- Holds the two handles of a tube cutter shut in a pouch; worked by one thumb.
- Datum: its own 3 mm pin, fixed across the body's tail; x toward the body's grip, y toward the jaw, z toward the thumb.
- The body's inner walls are at z = ±7.9 beside the pin, and its outer face at z = 11.6, with a notch for whatever the thumb pushes.
- It catches a 3 mm pin in the other handle at (-30, -0.5), inside a channel 7.5 mm wide at that pin.
- The handles press apart with about 2.2 N at that pin. With the handles painted, a full squeeze brings it about 1.7 mm nearer.
- A knock must not free the latch, but a squeeze and a push must. If it is swung down first, the handles should still snap shut.
- The body's end wall lies 5.4 mm below the pin's axis at x = -4, and rises by 12° toward +x.
- Unlatched, it folds 78° up into the body and must stay there in any position.
- 100,000 a year, on cold, wet sites.

Forces are small and the shape is busy, so this is one acetal moulding, in red so that it is found quickly.

The bar is 6 mm thick and ends in a nose round the catch pin. Its lip reaches 1.2 mm under the pin, so a push on the knob alone only jams it. A full squeeze clears the lip with about 0.5 mm to spare. The nose's outer face is a ramp, which rides over the pin when the handles shut on a lowered latch. That lifts the nose by just over 4 mm, and something must bring it down again behind the pin. An O-ring round the latch's own pin would keep the latch folded, but it would also hold the nose wherever it was lifted, and the thumb would have to push the knob down during a full squeeze. So a steel leaf spring, in the body's 2.3 mm gap on the hub's +x side, presses on the hub with about 2 N, and the hub has two flats for it, 0.8 mm deep and 78° apart, one for each end of the swing. With the nose lifted by 8°, the leaf bears 1.9 mm off the pin's axis and turns it down with 3.9 N·mm, against 3 N·mm of friction at a coefficient of 0.3 and at most 0.25 N·mm from the latch's weight. A heel rests on the end wall and sets the latched position.

The hub is 15 mm long, which keeps the bar straight between the walls. Its second flat holds the latch folded: the leaf resists the first movement with 4.8 N·mm, far more than the latch's weight can bring.

The leaf is stainless spring strip, 12 mm wide and 0.25 mm thick, with 20 mm free to bend. Set 1.8 mm past the flat, it presses with 2 N. There is no room to support it below the hub, so it is fixed above: the body's designer is asked for a cast stud, 3 mm in diameter and 3 mm high, on the wall behind the hub at y = 26. A toothed hole in the leaf is pushed onto the stud before the latch goes in. From there the leaf lies on the wall down to y = 20, then is cranked out to lie flat on the hub, and ends at y = -3.

The 6.4 mm knob stands 1.4 mm above the body's face. Knob and bar are cored from behind to keep the walls even.

The part in CadQuery (millimetres):

```python
"""Latch."""

import math

import cadquery as cq

PLASTIC_DRAFT = 1
ROOT_RADIUS = 0.5
TAIL_PIN = 3
LATCH_PIN_AT, CATCH_PIN_AT = (6.2, -123.3), (-23.8, -123.8)
LATCH_HALF = 3
LATCH_HUB = 8
HUB_REACH = 7.5
LATCH_EYE = 3.2
LATCH_WALL = 1.6
HUB_FLAT = 3.2  # from the pin's axis to each flat
FOLD = 78
GROOVE, GROOVE_ENDS = 2, [(-5.3, 0.4), (-21, 1.9)]
KNOB_AT, KNOB, KNOB_TOP = (-14.2, -0.7), 6.4, 13
CATCH_X, CATCH_Y = CATCH_PIN_AT[0] - LATCH_PIN_AT[0], CATCH_PIN_AT[1] - LATCH_PIN_AT[1]
NOSE = [(CATCH_X + x, CATCH_Y + y, r) for x, y, r in [(-4.3, 2.9, 0.8), (-1.65, -2.7, 1.2), (-0.3, -2.7, 0.4), (-0.3, 1, 0)]]
LATCH_STOP = [(-5.2, -2.4, 0.5), (-4.7, -5.54, 0.3), (-2.9, -5.17, 0.3), (0, -2, 0)]  # a heel that rests on the body's end wall
LATCH_OUTLINE = [(0, 3.1, 0), (-27, 5.4, 6), (-32, 4.6, 3), *NOSE, (-26.8, 2.4, 1.5), (-23, 2, 1.5), (-21.2, -1.1, 1.5), *LATCH_STOP]


def bends(corners):
    """Each corner's point and radius, with the directions to its neighbours."""
    points = [cq.Vector(x, y, 0) for x, y, _ in corners]
    for i, (_, _, radius) in enumerate(corners):
        at = points[i]
        back = (points[i - 1] - at).normalized()
        ahead = (points[(i + 1) % len(points)] - at).normalized()
        yield at, radius, back, ahead


def inset(corners, distance):
    """The corners of a counterclockwise outline, moved in by distance."""
    moved = []
    for at, radius, back, ahead in bends(corners):
        side = 1 if back.cross(ahead).z < 0 else -1  # -1 at an inner corner
        half = back.getAngle(ahead) / 2
        p = at + (back + ahead).normalized() * (side * distance / math.sin(half))
        moved.append((p.x, p.y, radius - side * distance if radius else 0))
    return moved


def outline(corners, height):
    """A closed wire with rounded corners; the first corner is sharp."""
    wire = cq.Workplane("XY", origin=(0, 0, height)).moveTo(*corners[0][:2])
    for at, radius, back, ahead in list(bends(corners))[1:]:
        if not radius:
            wire = wire.lineTo(at.x, at.y)
            continue
        half = back.getAngle(ahead) / 2
        start = at + back * (radius / math.tan(half))
        end = at + ahead * (radius / math.tan(half))
        middle = at + (back + ahead).normalized() * (radius / math.sin(half) - radius)
        wire = wire.lineTo(start.x, start.y).threePointArc((middle.x, middle.y), (end.x, end.y))
    return wire.close().val()


lean = LATCH_HALF * math.tan(math.radians(PLASTIC_DRAFT))
bar = cq.Workplane(
    obj=cq.Solid.makeLoft([outline(LATCH_OUTLINE, 0), outline(inset(LATCH_OUTLINE, lean), LATCH_HALF)], True)
)
# the catch pin's seat
seat = (
    cq.Workplane("XY")
    .center(CATCH_X + 0.05, CATCH_Y)
    .circle(TAIL_PIN / 2 + 0.05)
    .extrude(LATCH_HALF, taper=-PLASTIC_DRAFT)
)
latch = bar.cut(seat).mirror("XY", union=True)

for centre, d, reaches in [((0, 0), LATCH_HUB, (HUB_REACH, -HUB_REACH)), (KNOB_AT, KNOB, (KNOB_TOP, -LATCH_HALF))]:
    for reach in reaches:
        latch = latch.union(cq.Workplane("XY").center(*centre).circle(d / 2).extrude(reach, taper=PLASTIC_DRAFT))
latch = latch.faces(">Z").edges().fillet(ROOT_RADIUS)
latch = latch.faces("<Z").workplane(origin=(0, 0, 0)).hole(LATCH_EYE)

# two flats for the leaf spring, one for each end of the swing, drafted both ways from the parting
far = 2 * HUB_REACH
deep = HUB_FLAT - far * math.tan(math.radians(PLASTIC_DRAFT))
flat = (
    cq.Workplane("XZ")
    .polyline([(HUB_FLAT, 0), (deep, far), (LATCH_HUB, far), (LATCH_HUB, -far), (deep, -far)])
    .close()
    .extrude(LATCH_HUB / 2, both=True)
)
for turn in (0, FOLD):
    latch = latch.cut(flat.rotate((0, 0, 0), (0, 0, 1), turn))

# knob and bar are cored from behind
knob_core = (
    cq.Workplane("XY", origin=(0, 0, -LATCH_HALF))
    .center(*KNOB_AT)
    .circle(KNOB / 2 - LATCH_WALL)
    .extrude(LATCH_HALF + KNOB_TOP - LATCH_WALL, taper=PLASTIC_DRAFT)
)
(x0, y0), (x1, y1) = GROOVE_ENDS
groove = (
    cq.Workplane("XY", origin=(0, 0, -LATCH_HALF))
    .center((x0 + x1) / 2, (y0 + y1) / 2)
    .slot2D(math.hypot(x1 - x0, y1 - y0) + GROOVE, GROOVE, math.degrees(math.atan2(y0 - y1, x0 - x1)))
    .extrude(2 * LATCH_HALF - LATCH_WALL, taper=PLASTIC_DRAFT)
)

result = latch.cut(knob_core).cut(groove)
```
